Rear leg of a folding chair; it also guides and locks the seat. Datum: hinge axis. X runs up the leg, Y to the rear. The floor is 530 mm below the axis and the open leg leans 14°, foot rearward.

- Hinge: eye 14 × 4 mm on an 18 mm neck, swinging from 5.5° to 47° forward of X. Its screw enters from inside: head 13 × 3.1, shoulder 8 × 5, M6 × 9.
- Seat pin: 8 mm, reaching 9.9 past the inner face; at (-159.4, -2.5) open, (-350, -8) folded.
- Open, the line square to the seat falls 18° forward of the leg.
- The pin must hold against the seat pulling forward and down, and pushing rearward. Estimated load 530 N.
- Seat stop: 17.9 mm bar at (-139.3, -3), entering 14. It must act before the pin bottoms. A 1 × 20 mm brad pins it, driven in from the leg's front edge, 4 mm from the inner face.
- Stretcher tenon: 24.9 × 7.9 × 14 at (-423, -4), along X.
- Hinge load: 1.1 kN.
- 12,000 a year, plus mirrored ones.

Two opposite loads on one pin shape the groove. From the open pin an 8 mm throat drops square to the seat, so a rearward push can't send the pin down. Below it a 12.5 mm ramp slopes 40° rearward and catches the pin when the seat pulls forward and down. A 182 mm run then leads to the folded position.

The groove is 9 mm wide for the 8 mm pin, opening to 10 mm at the unloaded end, and 11 mm deep. Its top leaves the pin 1 mm, so the bar stops the seat first.

A 4.6 mm slit, open at the top and front, lets the eye's neck swing. It leaves two 7.7 mm cheeks; stepped bores seat the screw in both. They bear 1.1 kN on about 63 mm², or 17 MPa.

The leg is maple, 34 × 20 mm, with a round top. It is sawn from planed board, routed on both faces, drilled for the brad that pins the bar, and varnished.

The model, in FreeCAD:

```python
"""Right rear leg."""

from math import cos, radians, sin, tan

import FreeCAD as App
import Part
from FreeCAD import Vector

THICK = 20
EDGE_R, CORNER_R = 2, 2.5
TENON_T = 8
TENON_SHOULDER = 5
MORTISE_DEPTH, GLUE_GAP = 15, 0.1
UPRIGHT_LEAN, UPRIGHT_W = 27.5, 35
BOLT_HEIGHT = 375
HINGE_X = 194
SHOULDER_R = 19
RAIL_H = 35
REAR_STRETCHER_AT = (-423, -4)
LEG_LEAN, LEG_W = 14, 34
SLIT_W, SLIT_FRONT = 4.6, -95  # for the hinge's eye; the saw runs out on the front edge
SLIT_REAR = -5
STOP_D, STOP_Y = 18, -3
BRAD_Z = 6
BRAD_PILOT = 0.9
GROOVE_W, GROOVE_DEPTH = 9, 11
OPEN_Y, THROAT_ANGLE, THROAT_L, THROAT_TOP = -2.5, 18, 8, 5
RAMP_ANGLE, RAMP_L, RUN_ANGLE, RUN_L = 40, 12.5, 3.5, 182
GROOVE_FLARE = 1  # at the unloaded lower end, so that frames a little out of square don't bind
SEAT_SLOPE = 4
SEAT_TOP = 21
PIVOT_BORES = [(13.5, 3.3), (8.1, THICK / 2), (6.1, 17.5)]  # diameter and depth in the leg
PIN_Y = 11
PIN_D = 8


def leaning(origin, lean):
    """A frame across the chair: X leans to the rear from upright, Z points to the left."""
    s, c = sin(radians(lean)), cos(radians(lean))
    return App.Placement(
        origin, App.Rotation(Vector(0, s, c), Vector(0, c, -s), Vector(-1, 0, 0), "ZXY")
    )


def on_leg(height, y):
    """Where the leg's line y is at this height over the seat bolt, in the leg's frame."""
    start = SEAT.inverse().multVec(REAR.multVec(Vector(0, y, 0))).y
    return (height - start) / cos(radians(LEG_LEAN + SEAT_SLOPE)), y


def turned(x, y, angle):
    """A frame in the leg's plane, turned about Z."""
    return App.Placement(Vector(x, y, 0), App.Rotation(Vector(0, 0, 1), angle))


HINGE = Vector(HINGE_X, UPRIGHT_W / 2 + SHOULDER_R, 0)
FRONT = leaning(Vector(0, 0, BOLT_HEIGHT), UPRIGHT_LEAN)
SEAT = leaning(FRONT.Base, SEAT_SLOPE - 90)
REAR = leaning(FRONT.multVec(HINGE), -LEG_LEAN)
STOP_AT = on_leg(SEAT_TOP + (STOP_D - GLUE_GAP) / 2, STOP_Y)
THROAT = turned(*on_leg(PIN_Y, OPEN_Y), THROAT_ANGLE)
RAMP = THROAT * turned(-THROAT_L, 0, -THROAT_ANGLE - RAMP_ANGLE)
RUN = RAMP * turned(-RAMP_L, 0, RAMP_ANGLE + RUN_ANGLE)
INNER = THICK / 2  # Z of the inner face
LEG_MORTISES = [(REAR_STRETCHER_AT, RAIL_H - 2 * TENON_SHOULDER)]


def foot(height, lean, width):
    """Front and rear corner of a foot that stands flat on the floor."""
    return [(y * tan(radians(lean)) - height / cos(radians(lean)), y) for y in (-width / 2, width / 2)]


def upright_edges(shape):
    return [e for e in shape.Edges if e.BoundBox.ZLength > 1]


def leg_outline():
    r = LEG_W / 2
    z = -THICK / 2
    front, rear = foot(REAR.Base.z, -LEG_LEAN, LEG_W)
    sides = Part.makePolygon(
        [Vector(0, -r, z), Vector(*front, z), Vector(*rear, z), Vector(0, r, z)]
    )
    end = Part.Arc(Vector(0, r, z), Vector(r, 0, z), Vector(0, -r, z)).toShape()
    return Part.Face(Part.Wire([*sides.Edges, end]))


def groove_solid():
    """Its top clears the pin, so that the stop rail meets the seat first."""
    r = GROOVE_W / 2
    elbow, knee = (r * tan(radians(RAMP_ANGLE + angle) / 2) for angle in (THROAT_ANGLE, RUN_ANGLE))
    throat = [(-THROAT_L - elbow, -r), (THROAT_TOP, -r), (THROAT_TOP, r), (elbow - THROAT_L, r)]
    run = [(knee, r), (-RUN_L, r + GROOVE_FLARE), (-RUN_L, -r), (-knee, -r)]
    points = [
        frame.multVec(Vector(x, y, INNER))
        for frame, corners in ((THROAT, throat), (RUN, run))
        for x, y in corners
    ]
    groove = Part.Face(Part.makePolygon([*points, points[0]])).extrude(Vector(0, 0, -GROOVE_DEPTH))
    return groove.makeFillet(PIN_D / 2, upright_edges(groove))


def mortise(x, y, length):
    r = TENON_T / 2
    left, right = x - length / 2 + r, x + length / 2 - r
    a, b = Vector(left, y - r, INNER), Vector(right, y - r, INNER)
    c, d = Vector(right, y + r, INNER), Vector(left, y + r, INNER)
    outline = Part.Wire([
        Part.LineSegment(a, b).toShape(),
        Part.Arc(b, Vector(right + r, y, INNER), c).toShape(),
        Part.LineSegment(c, d).toShape(),
        Part.Arc(d, Vector(left - r, y, INNER), a).toShape(),
    ])
    return Part.Face(outline).extrude(Vector(0, 0, -MORTISE_DEPTH))


def bore(x, y, d, depth):
    return Part.makeCylinder(d / 2, depth, Vector(x, y, INNER), Vector(0, 0, -1))


def side_board(outline, mortises):
    """A right-hand side piece with rounded edges; its inner face, with the mortises, looks along +Z."""
    board = outline.extrude(Vector(0, 0, THICK))
    corners = [e for e in upright_edges(board) if e.BoundBox.XMax < -LEG_W]
    board = board.makeFillet(CORNER_R, corners)
    rims = [e for e in board.Edges if e.BoundBox.ZLength < 1]
    board = board.makeFillet(EDGE_R, rims)
    for place, length in mortises:
        board = board.cut(mortise(*place, length))
    return board


r = LEG_W / 2
leg = side_board(leg_outline(), LEG_MORTISES)

# slit for the eye
z = -SLIT_W / 2
slit = Part.Face(Part.makePolygon([
    Vector(SLIT_FRONT, -r, z),
    Vector(r, -r, z),
    Vector(r, r, z),
    Vector(SLIT_REAR, r, z),
    Vector(SLIT_FRONT, -r, z),
])).extrude(Vector(0, 0, SLIT_W))
leg = leg.cut(slit)

leg = leg.cut(groove_solid())

for d, depth in PIVOT_BORES:
    leg = leg.cut(bore(0, 0, d, depth))
leg = leg.cut(bore(*STOP_AT, STOP_D, MORTISE_DEPTH))

brad = Part.makeCylinder(
    BRAD_PILOT / 2, r + STOP_Y, Vector(STOP_AT[0], -r, BRAD_Z), Vector(0, 1, 0)
)
result = leg.cut(brad)
Part.show(result)
```
